- Clamps the trailing rubber blade of a curved squeegee evenly against its bar, and backs the blade as it drags over the floor.
- Datum: the blade's lower edge, and the centre of the squeegee's arc.
- Bar: rear face at a radius of 1,705 mm, from 29 to 54 mm up, over 16.25° to each side of the middle.
- Blade: 4 mm rubber against that face, from 0 to 54 mm up. When the machine drives, its foot bends to the rear.
- The bar has eight M5 threads, 41.5 mm up, at 2, 6, 10 and 14° to each side.
- Brackets lie on top of the bar, from 54 mm up.
- Always wet, with detergent; blades are changed often.
- 300 a year.

The band lies on the blade's outer face, at a radius of 1,705 + 4 = 1,709 mm. It covers the whole 32.5° of arc, about 970 mm, so no end of the blade is left loose.

I use stainless 304, 2 mm thick: it lives in detergent, and bare edges stay clean when the paint gets scratched at blade changes. The blank is laser cut flat with its holes, and then rolled to the arc. A powder coat follows.

The screws are about 119 mm apart, and the steel spreads their pressure between them.

The band runs from 24 to 53 mm up. Its lower edge reaches 5 mm below the bar and backs the blade where it bends to the rear, which leaves 24 mm of free rubber. Its upper edge stays 1 mm under the brackets. The eight holes are 5.5 mm for M5 screws.

The part in build123d (millimetres):

```python
"""Rear band. x points forward, and z up from the blade's lower edge; the centre of the squeegee's arc lies at x = 1286, y = 0."""

import math
from build123d import *

SIDES = (-1, 1)  # front, rear
X, Y, Z = Vector(1, 0, 0), Vector(0, 1, 0), Vector(0, 0, 1)


def facing(point, normal, x_dir=None):
    """A place whose z points along the normal."""
    return Plane(point, x_dir=x_dir, z_dir=normal).location


BEAM_X, BEAM_R, BEAM_HALF, BEAM, BEAM_TOP = -394, 1680, 16.25, (50, 25), 54
BLADE_T, BAND_T, BAND_Z, BAND_BOLTS = 4, 2, (24, 53), (-14, -10, -6, -2, 2, 6, 10, 14)


def grown(corners, grow, share=1):
    """The corners with their sides moved outward, by one size or by one for each side; the radii follow by that share."""
    points = [Vector(c[0], c[1]) for c in corners]
    grow = grow if isinstance(grow, list) else [grow] * len(corners)
    sense = math.copysign(1, sum(a.cross(b).Z for a, b in zip(points, points[1:] + points[:1])))
    ways = [(b - a).normalized() for a, b in zip(points, points[1:] + points[:1])]
    moved = []
    for k, corner in enumerate(corners):
        sine = ways[k - 1].cross(ways[k]).Z
        point = points[k] + (ways[k - 1] * grow[k] - ways[k] * grow[k - 1]) * (sense / sine)
        moved.append((point.X, point.Y, *(max(r + share * (grow[k] + grow[k - 1]) / 2 * sense * math.copysign(1, sine), 0) for r in corner[2:])))
    return moved


def rounding(point, before, after, radius):
    """Start, middle and end of the arc that rounds a corner."""
    half = math.radians(before.get_angle(after)) / 2
    return point - before * radius * math.tan(half), point + (after - before).normalized() * radius * (1 / math.cos(half) - 1), point + after * radius * math.tan(half)


def outline(corners, grow=0):
    """The face inside rounded corners."""
    corners = grown(corners, grow)
    points = [Vector(c[0], c[1]) for c in corners]
    ways = [(b - a).normalized() for a, b in zip(points, points[1:] + points[:1])]
    bends, edges = [rounding(points[k], ways[k - 1], ways[k], c[2] if len(c) > 2 else 0) for k, c in enumerate(corners)], []
    for bend, following, way in zip(bends, bends[1:] + bends[:1], ways):
        assert (following[0] - bend[2]).dot(way) > -1e-6, f"the radii at {bend[1]} overlap"
        if (bend[0] - bend[2]).length > 1e-6:
            edges.append(Edge.make_three_point_arc(*bend))
        if (bend[2] - following[0]).length > 1e-6:
            edges.append(Edge.make_line(bend[2], following[0]))
    face = Face(Wire(edges))
    return face if face.normal_at().Z > 0 else -face


def four_corners(length, width, radius=0, at=(0, 0)):
    return [(at[0] + u * length / 2, at[1] + v * width / 2, radius) for u, v in ((-1, -1), (1, -1), (1, 1), (-1, 1))]


def oblong(length, width, radius=0, at=(0, 0), grow=0):
    return outline(four_corners(length, width, radius, at), grow)


def drill(places, diameter, depth, above=0):
    """Holes in the part that is being built, from each place down its z."""
    add([Solid.make_cylinder(diameter / 2, depth + above, Plane(p if isinstance(p, Location) else Pos(*p)).offset(-depth)) for p in places], mode=Mode.SUBTRACT)


def rout(openings, way=None):
    """Openings through a wall of the part that is being built: plane, face, depth. way: where the cutter comes from, if not square to the wall."""
    for plane, face, depth in openings:
        step = plane.z_dir if way is None else way / way.dot(plane.z_dir)
        add(Solid.extrude(Pos(step * 2) * (plane * face), step * -(depth + 2)), mode=Mode.SUBTRACT)


def on_beam(radius, degrees, z):
    """A place on the squeegee's arc, whose z points to the rear."""
    return Pos(BEAM_X + BEAM_R, 0, z) * Rot(0, 0, degrees) * facing((-radius, 0, 0), -X, Y)


BAND_Z_BOLT = BEAM_TOP - BEAM[1] / 2
BAND_OUT = BEAM[0] / 2 + BLADE_T + BAND_T
BAND_SCREWS = {s: [on_beam(BEAM_R + s * BAND_OUT, a, BAND_Z_BOLT) * Rot(90 - 90 * s, 0, 0) for a in BAND_BOLTS] for s in SIDES}  # front, rear


def beam_arc(inner, outer, low, high):
    """An upright strip bent to the squeegee's arc; inner and outer are measured back from its middle line."""
    axis = Axis((BEAM_X + BEAM_R, 0, 0), Z)
    return Solid.revolve(Plane.XZ * oblong(outer - inner, high - low, at=(BEAM_X - (inner + outer) / 2, (low + high) / 2)), 2 * BEAM_HALF, axis).rotate(axis, -BEAM_HALF)


def arc_strip(side, inner, thickness, low, high, notches=()):
    with BuildPart() as strip:
        add(beam_arc(*sorted((side * inner, side * (inner + thickness))), low, high))
        drill(BAND_SCREWS[side], 5.5, 10, 2)
        for angle in notches:
            rout([(Plane(on_beam(BEAM_R - inner + 1, angle, low)), oblong(6, 16), thickness + 3)])
    return strip.part


result = arc_strip(1, BEAM[0] / 2 + BLADE_T, BAND_T, *BAND_Z)
```
